- Carries the cast polyurethane tread of a free-running roller in a mecanum wheel.
- Datum: the roller's middle.
- The tread's outside is a barrel, 28 mm in radius at the middle and 18.6 mm near the ends.
- Inside, at each end: a drawn cup needle bearing, 26 mm outside, from 39 to 59, and a 26 mm sealing ring from 59 to 63.
- The fixed axle is 24 mm thick between the bearings.
- Thrust washers, 18 × 32 mm, face each other 128.4 mm apart; the core slides on them.
- Load: 8.3 kN on average, 11.6 kN at most, moving along the tread as the wheel turns.
- 1,920 a year.

Between bearing and tread there is little room, above all at the ends, so the core is a thin steel sleeve. C45 gives the pressed-in cups firm support.

The outside is 34.5 mm over the middle 62 mm, then tapers to 30 mm. Without the taper, the tread would be only 1.4 mm thick at its ends; with it there is about 3.6 mm. The core's own wall goes from 4.3 to 2.0 mm.

One straight bore of 25.98 mm takes both bearings and both seals, and clears the 24 mm axle by 1 mm all round. It can be cut right through in the same chucking as the barrel, so tread and bearings share one axis. At 1,920 a year that also saves boring from both ends; the parted-off end, which runs on a washer too, is only faced and chamfered in a second chucking. The middle is knurled to key the tread. The length of 128 mm leaves 0.4 mm of end play between the washers.

CAD program (FreeCAD, mm):

```python
"""Roller core. Its barrel is knurled, blasted and primed to hold the tread. One bore takes both bearings and their seals; the end faces run on the thrust washers."""

import FreeCAD as App
import Part
from FreeCAD import Vector

ROLLER_L = 128
CORE_D, CORE_END_D, CORE_MIDDLE = 34.5, 30, 62  # its middle is a knurled cylinder so long
NEEDLE_D = 26
LEAD_IN = 0.5
NEEDLE_SEAT = NEEDLE_D - 0.02
CORE_MOUTH = [(NEEDLE_SEAT / 2 + 0.3, ROLLER_L / 2), (NEEDLE_SEAT / 2, ROLLER_L / 2 - LEAD_IN)]
CORE_BARREL = [(CORE_END_D / 2, ROLLER_L / 2), (CORE_D / 2, CORE_MIDDLE / 2), (CORE_D / 2, -CORE_MIDDLE / 2), (CORE_END_D / 2, -ROLLER_L / 2)]

profile = CORE_MOUTH + [(r, -z) for r, z in reversed(CORE_MOUTH)] + CORE_BARREL[::-1]
points = [Vector(r, 0, z) for r, z in profile]
core = Part.Face(Part.makePolygon(points + points[:1])).revolve(Vector(0, 0, 0), Vector(0, 0, 1), 360)

result = core
Part.show(result)
```
